In each piston drive of a chromatography pump, a ball screw pushes a ram forward. This part joins the motor block to the module's wall and guides the ram. Distances in mm run back from the wall's rear face, along the drive axis.

- Wall, at 0: four M4 screws on radius 24, at 45° to vertical, reaching 7.5 in.
- Motor block, at 70: four M4 on radius 24, the first 20° above horizontal on the right, seen from the front, reaching 8 in.
- Bearing pair, 22 × 14, from 58 to 72; its end centres the motor block. Outer rings have a 17 bore.
- Ram: diameter 35.94, from 13 to 45 at rest; moves 12 forward. Nut screws behind it reach 54.
- A 5 mm steel pin points up from the ram, at 25 at rest, to radius 27. It must stop rotation and limit travel.
- Stalled drive: 2.7 kN tension, 1.9 N·m.
- 12 million strokes.
- Next drive's axis: 68 away.
- 4,000 a year.

Ram and bearings must share one axis, so the barrel is a turned tube of aluminium 6061-T6, 56 mm in diameter and 70 mm long. A 36 mm bore guides the ram with 0.06 mm of play and ends 2 mm behind the nut's screws. A 22 mm bore at the rear seats the bearings. The 2 mm web between them has an 18 mm hole, so it touches only the outer ring.

The 10 mm wall is there for the screws: an M4 thread on radius 24 leaves 4 mm inside it and 2 mm outside. Tension hardly matters. At the section through the slot's end and the screw holes about 1,380 mm² remain, and 2,700 / 1,380 = 2.0 MPa.

A milled slot, 5.06 mm wide, takes the pin. Its ends stop the ram after 12 mm, so no separate stops are needed. At a mean radius of 22.5 mm the pin presses on its side with 1,900 / 22.5 = 84 N. Hard anodising protects the aluminium against wear over 12 million strokes.

The part in FreeCAD (millimetres):

```python
"""Drive barrel. z points forward and y up; z = 0 is the wall's front face, 1 mm ahead of the rear face that the brief measures from."""

import FreeCAD as App
import Part
from FreeCAD import Vector
from math import cos, radians, sin

T = 1
STROKE = 12
RAM_D = 36
PIN_Z = -26
BEARING_Z = -59
BLOCK_Z = -71
BARREL_D = 56
BOLT_R = 24
Z = Vector(0, 0, 1)
PITCH = {4: 0.7}


def polar(r, angle, z=0):
    return Vector(r * cos(radians(angle)), r * sin(radians(angle)), z)


def turned(profile):
    """Revolves a list of (diameter, z) about z."""
    points = [Vector(0, 0, profile[0][1])]
    points += [Vector(d / 2, 0, z) for d, z in profile]
    points += [Vector(0, 0, profile[-1][1]), points[0]]
    return Part.Face(Part.makePolygon(points)).revolve(Vector(0, 0, 0), Z, 360)


def drill(shape, bores):
    for mouth, way, steps in bores:
        for kind, d, depth in steps:
            shape = shape.cut(Part.makeCylinder(d / 2, depth, mouth, way))
    return shape


def tapped(d, depth):
    return [("drill", round(d - PITCH[d], 1), depth + 3 * PITCH[d]), ("tap", d, depth)]


FLANGE_BOLTS = [polar(BOLT_R, a) for a in range(45, 360, 90)]
BLOCK_BOLTS = [polar(BOLT_R, a) for a in range(20, 360, 90)]
BARREL = [(BARREL_D - 1, BLOCK_Z), (BARREL_D, BLOCK_Z + 0.5), (BARREL_D, -T - 0.5), (BARREL_D - 1, -T)]
# bores: (mouth, way, steps); steps: (drill | bore | tap, diameter, depth)
BARREL_BORES = [
    (Vector(0, 0, -T), -Z, [("drill", 18, -T - BLOCK_Z), ("bore", RAM_D, -T - BEARING_Z - 2)]),
    (Vector(0, 0, BLOCK_Z), Z, [("bore", 22, BEARING_Z - BLOCK_Z)]),
]
BARREL_TAPS = [(p - Z * T, -Z, tapped(4, 9)) for p in FLANGE_BOLTS] + [(p + Z * BLOCK_Z, Z, tapped(4, 9)) for p in BLOCK_BOLTS]
GUIDE_W = 5.06

barrel = turned(BARREL)
barrel = drill(barrel, BARREL_BORES + BARREL_TAPS)

# the guide pin's slot; its ends stop the ram
r = GUIDE_W / 2
low = PIN_Z
high = PIN_Z + STROKE
slot = Part.Wire([
    Part.LineSegment(Vector(r, 0, low), Vector(r, 0, high)).toShape(),
    Part.Arc(Vector(r, 0, high), Vector(0, 0, high + r), Vector(-r, 0, high)).toShape(),
    Part.LineSegment(Vector(-r, 0, high), Vector(-r, 0, low)).toShape(),
    Part.Arc(Vector(-r, 0, low), Vector(0, 0, low - r), Vector(r, 0, low)).toShape(),
])
barrel = barrel.cut(Part.Face(slot).extrude(Vector(0, BARREL_D, 0)))

result = barrel.removeSplitter()
Part.show(result)
```
